An outdoor-grade camera looks through a round glass pane in the front of its aluminium housing. This ring holds the pane.

- Datum: the housing's front face, depths inward.
- Housing: a bore 68 mm across and 5 mm deep, then 52 mm through the rest of the 7 mm wall.
- Pane: coated glass, 52 mm across, 3 mm thick.
- Camera lens: 44 mm across, its front 8 mm deep, on the same axis. The ring must not cover it.
- A soft wiper sweeps the pane from its edge and must meet no step.
- Water must not get past the pane or the ring (IP65). Nothing pulls on either of them.
- 60 a year.

The ring is turned from 6061, the same metal family as the housing, so the two expand alike and the bond between them isn't worked by heat and cold.

It is 5 mm deep and fills the bore, so its front is flush with the housing. The pane lies in a recess 52.2 mm across and 3.2 mm deep: 3 mm for the glass and 0.2 mm for the bed of sealant under it. A recess only as deep as the glass would be flush with the pane dry on its ledge, and the bed would lift the glass 0.2 mm into the wiper's way. With the pane held level with the ring while the sealant cures, the wiper then crosses housing, ring and glass without a step.

Behind the pane a ledge 1.8 mm thick and 3.1 mm wide carries it and gives the sealant a continuous bed. The clear opening is 46 mm, 1 mm outside the lens all round.

The outside is 67.9 mm, which leaves 0.1 mm in the bore for adhesive. A 0.5 mm chamfer on the inner edge leads the ring in and keeps it off the bore's corner. With no load on it, bonding holds and seals in one step, and no screw heads stand in the wiper's way.

The part in FreeCAD (millimetres):

```python
"""Zoom cell."""

import FreeCAD as App
import Part
from FreeCAD import Vector

LEAD = 0.5  # lead-in chamfer
BOND = 0.1
GLASS_T = 3
BED = 0.2  # sealant under the pane
ZOOM_CELL = (68, 52, 46)
CELL_L = 5


def window_cell(outside, pane, opening):
    """Bonded in flush with the face, and the pane flush in it on its bed of sealant, so that the wiper passes. z = 0 is the housing's front face, and depths run toward -z."""
    cell = Part.makeCylinder((outside - BOND) / 2, CELL_L, Vector(0, 0, -CELL_L))
    back_edge = [e for e in cell.Edges if abs(e.BoundBox.ZMax + CELL_L) < 0.01]
    cell = cell.makeChamfer(LEAD, back_edge)
    seat = Part.makeCylinder((pane + 0.2) / 2, GLASS_T + BED, Vector(0, 0, -GLASS_T - BED))
    bore = Part.makeCylinder(opening / 2, CELL_L, Vector(0, 0, -CELL_L))
    return cell.cut(seat).cut(bore)


result = window_cell(*ZOOM_CELL)
Part.show(result)
```
